On a toy gamepad, each thumb has two arrow keys side by side in a round bezel. Design the cover that fills the bezel and guides the keys. Heights are from the top of the circuit board, z = 0, on the bezel's axis.

- Bezel: bore 25.5 mm at z = 7.1, narrowing to 25.4 at its rim, z = 12.5. Around it, out to a radius of 16.4, the shell's underside is at z = 7.1 (beyond that, at 6.1 or lower), with two pegs, 1.6 across and 2 long, at x = ±14.4.
- Keys: rounded triangles pointing along +y and -y, base 1.5 and tip 11.1 from the centre, 19.3 wide, corner radius 1.2. They move 0.3 mm. Their flanges stand out 0.9 mm all round, but no farther than 11.25 from the centre; at rest they reach z = 10.3 and must not get past you.
- The board goes in last, from below.

A thumb may lean on the cover with full force. 200,000 a year, two in each pad.

A thumb's full force has to go somewhere other than the keys, so the cover stands on the board. Two legs run down from its skirt and end 0.1 mm above the board, which also traps the cover without screws or glue.

It is an ABS moulding, a shallow cup 25.3 mm across at its foot with a top 1.5 mm thick at z = 12.1, just under the bezel's rim. The skirt is about 1.1 mm thick.

Two windows follow the keys' outline with 0.2 mm all round. The underside of the top is at z = 10.6, 0.3 mm over the resting flanges, so the keys stay in but are not clamped.

Between the windows only a bar 2.6 mm wide and 1.5 mm thick is left, free over some 17 mm, and alone it would be too weak: a thumb's 50 N on its middle gives 50 × 17 / 8 = 106 N mm, which over 2.6 × 1.5² / 6 = 0.975 mm³ is 109 MPa, where ABS yields near 40. So a rib runs underneath, 0.7 mm wide at its root and 7 mm deep, right across from skirt to skirt, and ends 3.6 mm above the board. It fits in the 1.2 mm between the two keys' flanges with 0.25 mm on each side, just over the 0.2 mm that a key can shift in its window. Even if its ends are reckoned as free, 50 × 23.1 / 4 = 289 N mm over the 9.2 mm³ of bar and rib, with draft and dimple taken off, is about 31 MPa. A rib 6 mm deep would leave about 40.

Two ears with 1.9 mm holes sit on the pegs and keep the windows from turning. They lie at ±x, between the keys. A small dimple marks the centre.

The part in FreeCAD (millimetres):

```python
"""Key disc, the cover in the bezel. Here z = 0 lies 18.5 mm below the top of the circuit board."""

import math
import FreeCAD as App
import Part
from FreeCAD import Vector

DRAFT = 0.6
PLAY = 0.1  # between the legs and the board
KEY_GAP = 0.2
PAD_TOP_Z = 26.2
PAD_ROOF_Z = 24.6
BASE_Z = 27.2
BEZEL_BORE_R = 12.7
DISC_Z, DISC_T, DISC_PEG_R = 30.6, 1.5, 14.4
RIB_W, RIB_H = 0.7, 7  # under the bar between the windows; it passes between the keys' flanges
KEY_BASE = 1.5
KEY_APEX = 11.1
KEY_HALF = 9.65
KEY_CORNER_R = 1.2
SENDER_Z = 16.9
SENDER_T = 1.6
SENDER_TOP = SENDER_Z + SENDER_T


def drafted_disc(r, z0, z1):
    """A disc from z0 up to z1, with a side that leans in toward z1."""
    height = z1 - z0
    return Part.makeCone(r, r - height * math.tan(math.radians(DRAFT)), height, Vector(0, 0, z0))


def drafted_span(x0, x1, y0, y1, z0, z1):
    """A block from z0 to z1, with sides that lean in toward z1."""
    inset = abs(z1 - z0) * math.tan(math.radians(DRAFT))
    wires = []
    for z, d in ((z0, 0), (z1, inset)):
        corners = [
            Vector(x0 + d, y0 + d, z),
            Vector(x1 - d, y0 + d, z),
            Vector(x1 - d, y1 - d, z),
            Vector(x0 + d, y1 - d, z),
        ]
        wires.append(Part.makePolygon(corners + corners[:1]))
    return Part.makeLoft(wires, True, True)


def key_outline(grow=0):
    """A triangle with round corners that points along +y."""
    corners = [
        Vector(-KEY_HALF + KEY_CORNER_R, KEY_BASE + KEY_CORNER_R, 0),
        Vector(KEY_HALF - KEY_CORNER_R, KEY_BASE + KEY_CORNER_R, 0),
        Vector(0, KEY_APEX - KEY_CORNER_R, 0),
    ]
    return Part.Face(Part.makePolygon(corners + corners[:1])).makeOffset2D(KEY_CORNER_R + grow)


def ear_outline(x0, half, r, z):
    """A strip along +x from x0, with a round end about the disc's axis."""
    x1 = math.sqrt(r**2 - half**2)
    sides = Part.makePolygon([Vector(x1, half, z), Vector(x0, half, z), Vector(x0, -half, z), Vector(x1, -half, z)])
    end = Part.Arc(Vector(x1, -half, z), Vector(r, 0, z), Vector(x1, half, z)).toShape()
    return Part.Face(Part.Wire(sides.Edges + [end]))


under_base = BASE_Z - (PAD_TOP_Z - PAD_ROOF_Z)
ear_z = under_base - 1.3

part = drafted_disc(BEZEL_BORE_R - 0.05, ear_z, DISC_Z)
part = part.cut(drafted_disc(BEZEL_BORE_R - 1.15, ear_z, DISC_Z - DISC_T))

window = key_outline(KEY_GAP).translated(Vector(0, 0, DISC_Z - DISC_T)).extrude(Vector(0, 0, DISC_T))

# ears on the shell's pegs, with legs that stand on the board
ear = ear_outline(BEZEL_BORE_R - 1, 2.2, DISC_PEG_R + 1.8, ear_z).extrude(Vector(0, 0, 1.3))
ear = ear.cut(Part.makeCylinder(0.95, 1.3, Vector(DISC_PEG_R, 0, ear_z)))
leg = drafted_span(BEZEL_BORE_R - 0.95, BEZEL_BORE_R + 0.45, -2, 2, ear_z, SENDER_TOP + PLAY)

for turn in (0, 180):
    part = part.cut(window.rotated(Vector(0, 0, 0), Vector(0, 0, 1), turn))
    for shape in (ear, leg):
        part = part.fuse(shape.rotated(Vector(0, 0, 0), Vector(0, 0, 1), turn))

# the rib, with its ends in the skirt and legs
rib_half = BEZEL_BORE_R - 0.7
rib = drafted_span(-rib_half, rib_half, -RIB_W / 2, RIB_W / 2, DISC_Z - DISC_T, DISC_Z - DISC_T - RIB_H)
part = part.fuse(rib).removeSplitter()

part = part.cut(Part.makeCone(0.5, 0.9, 0.35, Vector(0, 0, DISC_Z - 0.35)))

result = part
Part.show(result)
```
